- Holds an infrared emitter that looks out of the side of a toy drone, and stops its light leaking into the translucent body, where it would upset the receiver.
- Datum: the nose face of the body, on the emitter's axis. The sleeve should end flush there.
- Emitter: 3.0 mm round, 4.3 mm long from its flange to the lens tip. The flange is 3.8 mm across and 1.0 mm thick.
- A fixed stop stands 6.8 mm behind the nose face, and the flange must sit just in front of it.
- Two halves of the body close round the sleeve along its axis. Each can be shaped to suit it, up to 5.2 mm across.
- No glue. It must not slide out or in when the drone hits a wall.
- 800,000 a year.

Black PP blocks the stray light, and a plain tube is enough to carry it. The bore is 2.91 mm, so the 3.0 mm emitter presses in and stays put while the two are laid into the body. A small lead-in at the back starts it.

The length is 5.7 mm. With the 1.0 mm flange behind it, that leaves 0.1 mm to the stop, so the emitter can't back out. The lens ends 1.4 mm inside the nose, where a wall can't strike it.

Since the body closes round the sleeve, shape can do the fastening. The tube is 4.4 mm outside with a 5.0 mm collar, 0.7 mm long, at each end. The body reaches in between the collars and stops it both ways, with 0.1 mm of play.

The collars would lock in a mould that opened lengthwise. It parts along the axis instead, and a pin draws out of the bore.

The model, in OpenSCAD:

```openscad
// Infrared sleeve.
// Black tube that keeps the emitter's stray light out of the body.
// z = 0 is the back end, where the emitter's flange rests; the end flush with the nose face is at z = SLEEVE_L.

$fn = 96;

SLEEVE_D = 4.4;
SLEEVE_FACE_D = 5.0;
SLEEVE_RIM = 0.7;
SLEEVE_L = 5.7;
LAMP_D = 3.0;
PRESS = 0.09;

module infrared_sleeve() {
    rim = SLEEVE_FACE_D / 2;
    tube = SLEEVE_D / 2;
    bore = (LAMP_D - PRESS) / 2;

    rotate_extrude()
        polygon([
            [bore + 0.2, 0],
            [rim, 0],
            [rim, SLEEVE_RIM],
            [tube, SLEEVE_RIM],
            [tube, SLEEVE_L - SLEEVE_RIM],
            [rim, SLEEVE_L - SLEEVE_RIM],
            [rim, SLEEVE_L],
            [bore, SLEEVE_L],
            [bore, 0.3]
        ]);
}

infrared_sleeve();
```
